Please design the piece that keeps a bench instrument's window from being pushed in. The window is a three-sided frame of 1 mm sheet, slid in from the front between a lower ledge and an upper one. Inside, the frame is 418 mm wide, with square corners of 1.5 mm radius, and its sides run back 214 and 284 mm, to where they are screwed to the cabinet.

Each ledge is 1 mm painted steel and reaches 16 mm inward behind the frame, along the front and both sides. The clear view starts 8 mm from either ledge, and nothing may show in it. The frame's lower rail begins 2 mm above its ledge.

A hand may push with 100 N, from the front or from either side; half goes to each ledge. The frame must still slide in freely after painting. One piece serves each ledge, 400 a year.

The push can come from three sides, so I use one U-shaped strip that follows the inside of the frame. It is 1 mm DC01, laser cut and bent twice, and it stands on edge, tacked to the ledge and painted with it.

Its front is 417 mm wide outside, which leaves 0.5 mm to the frame at each side, and I set it 0.5 mm behind the front rail too. That is room for paint and for sliding in. The legs run back 150 mm, past the middle of the longer side; behind them the frame's screwed ends help to take a side push.

The strip is 8 mm high, the most that stays out of the view. With 50 N at its upper edge, spread over 50 mm of length, a root held all along would see 50 x 8 / (50 x 1² / 6) = 48 MPa. But only the tacks hold it, and a single one of 5 mm would see 480 MPa and give way. So the tacks must be 10 mm long, one every 25 mm, and fused through the strip's 1 mm. Any 50 mm then has 20 mm of weld: 50 x 8 / (20 x 1² / 6) = 120 MPa, within the 140 MPa at which the softest DC01 yields. They go on the strip's inner side, as a bead toward the frame would take up the 0.5 mm gap. The same piece serves the upper ledge.

The model, in CadQuery:

```python
"""Window stop. Tacked on edge to sill and soffit, the lower and the upper ledge, it makes a rebate behind the frame's rails that takes a push from the front or from either side.

x and y are measured from the middle of the cabinet, 450 x 630, with its front toward -Y; z from the strip's lower edge."""

import cadquery as cq

SHEET = 1
BEND_R = 1.5
WIDTH = 450
LENGTH = 630
X_SIDE = WIDTH / 2
Y_FRONT = -LENGTH / 2
FRAME_INSET = 15
FRAME_RAIL = 8
STOP_PLAY, STOP_LEG = 0.5, 150  # the strips on sill and soffit that back the window frame

x, y = X_SIDE - FRAME_INSET - SHEET - STOP_PLAY, Y_FRONT + FRAME_INSET + SHEET + STOP_PLAY

inside = (
    cq.Workplane("XY", origin=(0, y + SHEET, 0))
    .box(2 * (x - SHEET), STOP_LEG - SHEET, FRAME_RAIL, centered=(True, False, False))
    .edges("|Z and <Y")
    .fillet(BEND_R)
)
stop = (
    cq.Workplane("XY", origin=(0, y, 0))
    .box(2 * x, STOP_LEG, FRAME_RAIL, centered=(True, False, False))
    .edges("|Z and <Y")
    .fillet(BEND_R + SHEET)
    .cut(inside)
)

result = stop
```
